A small reversible propeller has to be held in the opening of an airship's fin, where it pushes sideways with up to 1.9 N either way. The fin is soft foam, 4 mm thick, with a 130 mm round opening and a 5.2 mm hole 92 mm to each side of the opening's centre. At each hole an acetal washer, 16 mm across and 1 mm thick, lies on the fin's front under the head of a 2.2 by 13 mm tapping screw. The propeller is 102 mm across and 4.2 mm thick, and should turn in the fin's own plane. It sits 11.4 mm in front of the motor's mounting face, which is 15.7 mm across with four M2 threads on a 9 mm circle. Weight at the tail matters, and the foam must not be crushed. The yearly need is 24.

I bridge the opening with one bar, printed in PA12 because 24 a year pay for no mould. The motor's face lies 14 mm behind the fin's middle plane, which puts the propeller from 2.6 mm behind that plane to 1.6 mm in front.

A plain strip 8 by 2 mm would bend far too much: 1.9 × 184³ / (48 × 1,700 × 5.3) = 27 mm. A 2 mm rib on its back, 10 mm deep at the motor and running out to nothing at the ends, brings that under 1 mm. Round the motor's screws the rib parts into a ring, so that a key can reach them.

At each end a post stands forward to the fin. A 16 mm disc spreads the load on the foam, and a 5 mm sleeve passes through all 4 mm of it, so the screw clamps the washer on nylon. The foam is held between disc and washer, whichever way the propeller pushes. A 1.8 mm pilot hole takes a tapping screw.

The part in FreeCAD (millimetres):

```python
"""Thruster spar. z = 0 is the fin's middle plane."""

import FreeCAD as App
import Part
from FreeCAD import Vector

SIDES = (-1, 1)  # the bar's two ends
CLEAR = {2: 2.2, 2.5: 2.7, 3: 3.4, 4: 4.5, 5: 5.5, 6: 6.6, 8: 9}
FIN_T = 4
SPAR_REACH = 92
SPAR_W, SPAR_T, SPAR_BACK, SPAR_RIB, SPAR_RIB_H, SPAR_SLEEVE = 8, 2, 14, 2, 10, 5
FIN_WASHER_D = 16
TAIL_MOTOR = dict(d=18.2, base=15.7, stator=14, seat=11.4, seat_d=7.5, shaft=1.5, total=16.4, holes=(9, 9), screw=2, deep=2.5)


def cross_of(motor):
    a, b = motor["holes"]
    return [(a / 2, 0), (-a / 2, 0), (0, b / 2), (0, -b / 2)]


hub = TAIL_MOTOR["base"] / 2 + 1
bottom = -SPAR_BACK - SPAR_T
r = SPAR_W / 2

slot = Part.Wire([
    Part.LineSegment(Vector(-SPAR_REACH, -r, bottom), Vector(SPAR_REACH, -r, bottom)).toShape(),
    Part.Arc(Vector(SPAR_REACH, -r, bottom), Vector(SPAR_REACH + r, 0, bottom), Vector(SPAR_REACH, r, bottom)).toShape(),
    Part.LineSegment(Vector(SPAR_REACH, r, bottom), Vector(-SPAR_REACH, r, bottom)).toShape(),
    Part.Arc(Vector(-SPAR_REACH, r, bottom), Vector(-SPAR_REACH - r, 0, bottom), Vector(-SPAR_REACH, -r, bottom)).toShape(),
])
spar = Part.Face(slot).extrude(Vector(0, 0, SPAR_T))
spar = spar.fuse(Part.makeCylinder(hub, SPAR_T, Vector(0, 0, bottom))).removeSplitter()
spar = spar.cut(Part.makeCylinder(2, SPAR_T + 2, Vector(0, 0, bottom - 1)))
for x, y in cross_of(TAIL_MOTOR):
    spar = spar.cut(Part.makeCylinder(CLEAR[2] / 2, SPAR_T + 2, Vector(x, y, bottom - 1)))

rib = Part.makePolygon([
    Vector(-SPAR_REACH, -SPAR_RIB / 2, bottom),
    Vector(-hub, -SPAR_RIB / 2, bottom - SPAR_RIB_H),
    Vector(hub, -SPAR_RIB / 2, bottom - SPAR_RIB_H),
    Vector(SPAR_REACH, -SPAR_RIB / 2, bottom),
    Vector(-SPAR_REACH, -SPAR_RIB / 2, bottom),
])
spar = spar.fuse(Part.Face(rib).extrude(Vector(0, SPAR_RIB, 0))).removeSplitter()

# the rib parts into a ring round the motor's screws
ring_base = Vector(0, 0, bottom - SPAR_RIB_H)
spar = spar.fuse(Part.makeCylinder(hub, SPAR_RIB_H, ring_base)).removeSplitter()
spar = spar.cut(Part.makeCylinder(hub - SPAR_RIB, SPAR_RIB_H, ring_base))

for s in SIDES:
    x = s * SPAR_REACH
    post = Part.makeCylinder(SPAR_W / 2 - 1, SPAR_BACK - FIN_T / 2, Vector(x, 0, -SPAR_BACK))
    washer = Part.makeCylinder(FIN_WASHER_D / 2, 1.2, Vector(x, 0, -FIN_T / 2 - 1.2))
    sleeve = Part.makeCylinder(SPAR_SLEEVE / 2, FIN_T, Vector(x, 0, -FIN_T / 2))  # the screw clamps on this, not on the foam
    spar = spar.fuse([post, washer, sleeve]).removeSplitter()
    spar = spar.cut(Part.makeCylinder(0.9, 20, Vector(x, 0, -FIN_T / 2 - 10)))

result = spar.removeSplitter()
Part.show(result)
```
